- The inlet connection of a small vacuum pump: a hose is pushed on by hand and must stay tight under vacuum.
- Hose: DN 6, flexible.
- Port: G1/8 thread to ISO 228, 9 mm deep, with a 17 mm flat round it.
- A bonded seal lies between port and nozzle: 16 mm outside, 1.5 mm thick when tight.
- Next to it, 24 mm from axis to axis, stands a fitting 18 mm across.
- Flow: about 1.3 m³/h of dry air or nitrogen, at 10 to 40 °C.
- It is fitted with a spanner. 3,000 a year.

Thread, spanner hexagon and hose barbs in one piece call for moulding, and the load is only a hose and a seal. Glass-filled polyamide is stiff enough to hold the seal tight.

The threaded stub is 8 mm long. The seal takes 1.5 mm, so 6.5 mm engage and the stub can't bottom in the 9 mm port. The hexagon is 14 mm across flats and stays about 7 mm clear of the next fitting.

Two barbs of 7.6 mm stretch the 6 mm hose by about a quarter. Their steep sides face the pump, so the hose slides on easily and resists coming off; the tip is 6 mm to start it.

The bore narrows to 4 mm at the hexagon and widens toward both ends, which lets two core pins meet there and draw out. At 1.3 m³/h the gas passes the narrowest point at about 29 m/s.

CAD program (build123d, mm):

```python
"""Nozzle."""

from build123d import *

G_D = 9.73
PORT_D = 4
HEX_AF = 14
HEX_H = 4
STUB_L = 8
NOZZLE_L = 16.5
CUT = Mode.SUBTRACT


def outline(points, mode=Mode.ADD):
    """A polygon in the open sketch; a third number rounds that corner."""
    with BuildSketch() as s:
        with BuildLine():
            Polyline([p[:2] for p in points], close=True)
        make_face()
        for p in points:
            if len(p) > 2 and p[2]:
                fillet(s.vertices().sort_by_distance((*p[:2], 0))[0], p[2])
    face = s.face()
    add(face if face.normal_at().Z > 0 else -face, mode=mode)


def turned(points, mode=Mode.ADD):
    """An (r, z) outline, revolved about z in the open part."""
    with BuildSketch(Plane.XZ) as s:
        outline(points)
    revolve(s.sketch, Axis.Z, mode=mode)


def hex_head():
    """A chamfered hexagon on z = 0 in the open part."""
    with BuildSketch() as s:
        RegularPolygon(HEX_AF / 2, 6, major_radius=False)
    extrude(s.sketch, HEX_H)
    turned([(HEX_AF / 2 - 0.2, HEX_H), (HEX_AF / 2 + 1.8, HEX_H - 1), (HEX_AF / 2 + 1.8, HEX_H)], CUT)


with BuildPart() as p:  # G1/8 to DN 6 hose
    hex_head()
    turned([(0, -STUB_L), (G_D / 2 - 0.7, -STUB_L), (G_D / 2, 0.7 - STUB_L), (G_D / 2, HEX_H), (3.2, HEX_H + 1.5), (3.2, 7.5), (3.8, 7.7),
            (3.2, 11.8), (3.8, 12), (3, NOZZLE_L), (0, NOZZLE_L)])
    turned([(0, -STUB_L), (2.5, -STUB_L), (PORT_D / 2, HEX_H), (PORT_D / 2 + 0.12, NOZZLE_L), (0, NOZZLE_L)], CUT)

result = p.part
```
